Main block of a small air gripper. Distances run forward from its rear face; positions are (across, up) from the bore axis, in mm.

- Piston: 16, stops on a wall at 23.9; its seal sweeps 8.4 to 14.3. Rod 8, seal 8 × 11 × 1.8.
- Cap: 17, at 3 to 6.6; O-ring squeezed 0.3 a side; 17 × 1 retaining ring behind. A 17 spigot enters 2.
- Levers: 3 thick, on 3 × 12 shafts at 33.4, (±10.6, 0).
- Guide: seats at 39.2; M2.5 at (±14.7, ±9.3), 2 mm dowels at (5, 9), (−5, −9).
- Cover bead: 36.7 to 38.3, round a 39 × 23.6 section.
- Machine, M4: rear (11, −7.5), (−11, 7.5), with 3 mm pin (11, 6.5); both broad faces (±12) at 20.3, M3 through; far side (±8 up) at 28.
- M5 ports on the near side; 4 mm round switches.

Air 0.7 MPa; 4,000 a year.

The block is 6063-T6, sawn from a T-shaped extrusion so that the 39 mm head comes with the profile, while the rest is 34 wide. It is then milled, and hard anodised for the running piston.

The 17 mm recess runs on to 6.7 as the cap's seat. The O-ring is squeezed at the mouth and again after the retaining ring's groove, so both places get a 20 degree cone that opens 0.33 a side, more than the squeeze.

The rod seal's groove starts at 25.8, which leaves 1.9 of wall to take the piston's stop. A 3.2 slot admits the levers. Each shaft hole is closed by an M4 set screw, and a 1.2 hole behind it lets a punch drive the shaft out.

Switch grooves of 4.15 have 2.5 mouths, which hold the switches in, and stay 1.5 from the bore. The ports reach the bore through 1.2 drillings at 7.45 and 15.5, on either side of the seal's sweep.

The part in CadQuery (millimetres):

```python
"""Body. The rear face is at x = 0 and the block runs forward toward -x; y is across, toward the far side, and z is up, both from the bore's axis.

A size that ends in _AT is a distance forward from the rear face.
"""

from math import radians, tan
import cadquery as cq

LEAD_IN = 0.3
PITCH = {1.6: 0.35, 2.5: 0.45, 3: 0.5, 4: 0.7, 5: 0.8}
CORE = {1.6: 1.25, 2.5: 2.05, 3: 2.5, 4: 3.3, 5: 4.2}
DRILL_POINT = 140
REAM_STOCK, REAM_ROOM = 0.1, 0.5  # a reamed hole is drilled this much smaller and deeper
BODY_W, BODY_L, BODY_EDGE = 34, 39.2, 0.4
BODY_T = 23.6
HEAD_W, HEAD_AT, HEAD_R = 39, 35.8, 0.5  # the head that carries guide and cover
BEAD_AT, BEAD_W, BEAD_DEPTH = 36.7, 1.6, 0.6  # groove for the cover's bead
BORE, BORE_END_AT = 16, 23.9
RECESS_D, RECESS_DEPTH, CAP_SEAT_AT = 17, 2, 6.7  # locating recess 17 H9
RING_GROOVE_D, RING_GROOVE_W = 17.8, 1.1  # groove to DIN 472
SEAL_LEAD_L, SEAL_LEAD_ANGLE, SEAL_LEAD_R = 0.9, 20, 0.2  # lead-ins to ISO 3601-2 for the cap's O-ring, with rounded edges
SEAL_LEAD_D = RECESS_D + 2 * SEAL_LEAD_L * tan(radians(SEAL_LEAD_ANGLE))
SEAL_LEADS_AT = (0, RECESS_DEPTH + RING_GROOVE_W)  # the O-ring is squeezed at the mouth, and again as it leaves the ring groove
ROD_HOLE, ROD_ROOM = 8, 8.4
SLOT_AT, SLOT_L, SLOT_W = 28.8, 30.4, 3.2  # slot for the levers
GLAND_W = 2
ROD_GLAND_D = 11
ROD_SEAL_AT = 26.8  # leaves 1.9 of wall between the seal's groove and the end of the bore, where the piston stops
SWITCH_D, SWITCH_MOUTH, SWITCH_L = 4.15, 2.5, 25.2  # 4 mm round auto switches (D-M9) slide in with 0.12 of play after anodising
SWITCH_Y, SWITCH_Z, SWITCH_BORE_L, SWITCH_MOUTH_DEPTH = 6.3, 9.7, 24, 1.8
MOUNT_M, MOUNT_AT, MOUNT_Y, MOUNT_THREAD = 4, 20.3, 12, 9  # M4 from both broad faces; M3 bolts pass through
REAR_SPOTS, REAR_THREAD = [(11, -7.5), (-11, 7.5)], 9  # M4 in the rear face
LOCATOR_SPOT, LOCATOR_D, LOCATOR_DEPTH = (11, 6.5), 3, 3  # pin hole 3 H9
SIDE_AT, SIDE_Z, SIDE_THREAD = 28, 8, 5.5  # M4 in the far narrow face
PORT_M, PORT_THREAD, PORT_Z = 5, 6.4, 6.7
OPEN_PORT_AT, SHUT_PORT_AT = 6.2, 15
PASSAGE_D, PASSAGE_Z, PASSAGE_DEPTH = 1.2, 6, 13  # drillings from the ports to the bore
PORTS = [(OPEN_PORT_AT, -1), (SHUT_PORT_AT, 1)]
PASSAGES = [(OPEN_PORT_AT + 1.25, -1), (SHUT_PORT_AT + 0.5, 1)]  # one clears the cap, the other the piston's seal
PIVOT_AT, PIVOT_Y = 33.4, 10.6
SET_SCREW_M, SET_SCREW_L, SET_SCREW_SUNK, SET_SCREW_THREAD = 4, 4, 1.8, 6.9
SHAFT_HOLE = 3
SHAFT_L = 12
KNOCK_OUT_D = 1.2
SHAFT_FLOOR = SET_SCREW_SUNK + SET_SCREW_L + SHAFT_L
BOLT_M = 2.5
BOLT_Y = 14.7
BOLT_Z = 9.3
BOLT_THREAD = 6
DOWEL_D = 2
DOWEL_DEPTH = 3.6
DOWEL_SPOTS = [(5, 9), (-5, -9)]
SIDES = (1, -1)


def across(at):
    """The workplane square to the bore at that distance from the rear face: y across, z up."""
    return cq.Workplane("YZ", origin=(-at, 0, 0))


def mouth(origin, normal):
    """The place of a hole in a face with that outward normal."""
    return cq.Plane(origin, normal=normal).location


def point_length(d):
    return d / 2 / tan(radians(DRILL_POINT / 2))


def core_depth(m, thread):
    """How deep the full diameter of a tap drill goes."""
    return round(thread + 1.5 * PITCH[m] + 0.1, 1)


def bored(steps, lead_in=LEAD_IN, point=True):
    """The room of a stepped hole from z = 0 down: (diameter, depth) of each step."""
    radius = steps[0][0] / 2
    outline, top = [(0, 0)] + [(radius + lead_in, 0)] * bool(lead_in), lead_in
    for d, depth in steps:
        outline += [(d / 2, -top), (d / 2, -depth)]
        top = depth
    outline.append((0, -top - point * point_length(steps[-1][0])))
    return cq.Workplane("XZ").polyline(outline).close().revolve(360, (0, 0, 0), (0, 1, 0))


def tapped(m, thread, lead_in=0.2, point=True):
    return bored([(m, thread), (CORE[m], core_depth(m, thread))], lead_in, point)


def reamed(d, depth):
    """The steps of a blind hole that is reamed to that depth."""
    return [(d, depth), (d - REAM_STOCK, depth + REAM_ROOM)]


def drill(body, room, places):
    """The body with that room cut out at each place."""
    for place in places:
        body = body.cut(room.val().moved(place))
    return body


head = cq.Workplane(origin=(-(BODY_L + HEAD_AT) / 2, 0, 0)).box(BODY_L - HEAD_AT, HEAD_W, BODY_T)
body = (
    cq.Workplane(origin=(-BODY_L / 2, 0, 0))
    .box(BODY_L, BODY_W, BODY_T)
    .union(head)
    .edges("|Z")
    .edges(">>X[1]")
    .fillet(HEAD_R)
    .faces("|Z")
    .edges()
    .chamfer(BODY_EDGE)
)
body = body.cut(
    across(BEAD_AT)
    .rect(HEAD_W + 1, BODY_T + 1)
    .rect(HEAD_W - 2 * BEAD_DEPTH, BODY_T - 2 * BEAD_DEPTH)
    .extrude(-BEAD_W)
)

# Cylinder: recess, ring groove, cap seat with its lead-ins, bore, rod hole with its seal groove
body = drill(body, bored([(RECESS_D, CAP_SEAT_AT)], 0, False), [mouth((0, 0, 0), (1, 0, 0))])
body = drill(body, bored([(BORE, BORE_END_AT - CAP_SEAT_AT)], 0.2, False), [mouth((-CAP_SEAT_AT, 0, 0), (1, 0, 0))])
body = drill(body, bored([(ROD_HOLE, SLOT_AT - BORE_END_AT)], point=False), [mouth((-BORE_END_AT, 0, 0), (1, 0, 0))])
body = body.cut(across(RECESS_DEPTH).circle(RING_GROOVE_D / 2).extrude(-RING_GROOVE_W))
for at in SEAL_LEADS_AT:
    body = body.cut(
        cq.Solid.makeCone(SEAL_LEAD_D / 2, RECESS_D / 2, SEAL_LEAD_L, cq.Vector(-at, 0, 0), cq.Vector(-1, 0, 0))
    )
rounded_at = [0] + [at + SEAL_LEAD_L for at in SEAL_LEADS_AT]  # the rim and the inner end of each lead-in
body = (
    body.edges("%CIRCLE")
    .filter(lambda e: any(abs(e.Center().x + at) < 0.01 for at in rounded_at))
    .fillet(SEAL_LEAD_R)
)
body = body.cut(across(ROD_SEAL_AT).circle(ROD_GLAND_D / 2).extrude(GLAND_W / 2, both=True))

# Front: room for the rod's end and the levers, guide bolts, dowels
body = body.cut(across(SLOT_AT).slot2D(SLOT_L, SLOT_W).extrude(SLOT_AT - BODY_L))
body = body.cut(across(SLOT_AT).circle(ROD_ROOM / 2).extrude(SLOT_AT - BODY_L))
body = drill(body, tapped(BOLT_M, BOLT_THREAD),
             [mouth((-BODY_L, a * BOLT_Y, b * BOLT_Z), (-1, 0, 0)) for a in SIDES for b in SIDES])
body = drill(body, bored(reamed(DOWEL_D, DOWEL_DEPTH), point=False),
             [mouth((-BODY_L, y, z), (-1, 0, 0)) for y, z in DOWEL_SPOTS])

# Broad faces: switch grooves, mounting threads, lever shaft holes
body = drill(body, bored([(SWITCH_D, SWITCH_BORE_L)]),
             [mouth((0, a * SWITCH_Y, b * SWITCH_Z), (1, 0, 0)) for a in SIDES for b in SIDES])
for side in SIDES:
    body = body.cut(
        cq.Workplane("XY", origin=(0, 0, side * BODY_T / 2))
        .pushPoints([(0, SWITCH_Y), (0, -SWITCH_Y)])
        .slot2D(2 * SWITCH_L, SWITCH_MOUTH)
        .extrude(-side * SWITCH_MOUTH_DEPTH)
    )
body = drill(body, bored([(MOUNT_M, MOUNT_THREAD), (CORE[MOUNT_M], BODY_T / 2)], point=False),
             [mouth((-MOUNT_AT, a * MOUNT_Y, b * BODY_T / 2), (0, 0, b)) for a in SIDES for b in SIDES])
shaft_hole = bored([(SET_SCREW_M, SET_SCREW_THREAD), (CORE[SET_SCREW_M], core_depth(SET_SCREW_M, SET_SCREW_THREAD)),
                    *reamed(SHAFT_HOLE, SHAFT_FLOOR - REAM_ROOM), (KNOCK_OUT_D, BODY_T)], point=False)
body = drill(body, shaft_hole, [mouth((-PIVOT_AT, side * PIVOT_Y, BODY_T / 2), (0, 0, 1)) for side in SIDES])

# Rear face and far narrow face: mounting threads and pin hole
body = drill(body, tapped(MOUNT_M, REAR_THREAD), [mouth((0, y, z), (1, 0, 0)) for y, z in REAR_SPOTS])
body = drill(body, bored(reamed(LOCATOR_D, LOCATOR_DEPTH), point=False), [mouth((0, *LOCATOR_SPOT), (1, 0, 0))])
body = drill(body, tapped(MOUNT_M, SIDE_THREAD),
             [mouth((-SIDE_AT, BODY_W / 2, side * SIDE_Z), (0, 1, 0)) for side in SIDES])

# Ports and their drillings
body = drill(body, tapped(PORT_M, PORT_THREAD, 0.1, False),
             [mouth((-at, -BODY_W / 2, side * PORT_Z), (0, -1, 0)) for at, side in PORTS])
body = drill(body, bored([(PASSAGE_D, PASSAGE_DEPTH)], 0),
             [mouth((-at, -BODY_W / 2, side * PASSAGE_Z), (0, -1, 0)) for at, side in PASSAGES])

result = body
```
